Two shaft ends in the robot need a retaining piece, and I want one design for both. The first is the top of the lifting screw: 32 mm across with a 3 mm chamfer, tapped M10. Here the piece is also the last stop for the bronze lifting nut, which is 48 mm outside and can arrive with 8 kN. The second is the gearhead's 40 mm output shaft, also tapped M10. It ends 0.5 mm inside a toothed pulley of 65 mm outside diameter, which has to be held on. The robot's arm sweeps past 14 mm in front of that pulley's face. Twenty a year.

The arm's 14 mm decides the form. A cap screw's 10 mm head on any washer would use most of that, so the M10 screw is countersunk flush. With 8 mm of thickness, 6 mm of air remain.

The diameter is 46 mm. On the pulley it overlaps the 40 mm bore by 3 mm all round and stays well inside the teeth. Because the shaft ends 0.5 mm short, the screw clamps the pulley and not the shaft. On the lifting screw it gives the nut a ring to land on; 8 kN makes about 10 MPa there.

The nut pushes the rim up while the M10 screw's 22 mm head holds the middle, which bends the washer hardest at the hole's lower edge, where the countersink leaves only 2.3 mm: some 200 MPa. C45 yields at about 300, so it carries this. On the pulley nothing supports the washer's middle, and the screw's own pull bends it: at an M10's full torque, some 25 kN, it would yield. There the screw is tightened to 15 N m only, which makes about 7.5 kN and 220 MPa and is ample to keep a keyed pulley on. Both screws are set with thread locker. The washer is turned, drilled and countersunk, with small chamfers on both rims.

CAD program (CadQuery, mm):

```python
"""Large end washer."""

import cadquery as cq

CLEARANCE = {3: 3.4, 4: 4.5, 5: 5.5, 6: 6.6, 8: 9, 10: 11, 12: 13.5, 16: 17.5}


def end_washer(d, t, screw):
    return (
        cq.Workplane("XY")
        .circle(d / 2)
        .extrude(t)
        .faces("<Z")
        .edges()
        .chamfer(0.3)
        .faces(">Z")
        .edges()
        .chamfer(0.8)
        .faces(">Z")
        .workplane()
        .cskHole(CLEARANCE[screw], 2.24 * screw, 90)
    )


result = end_washer(46, 8, 10)
```
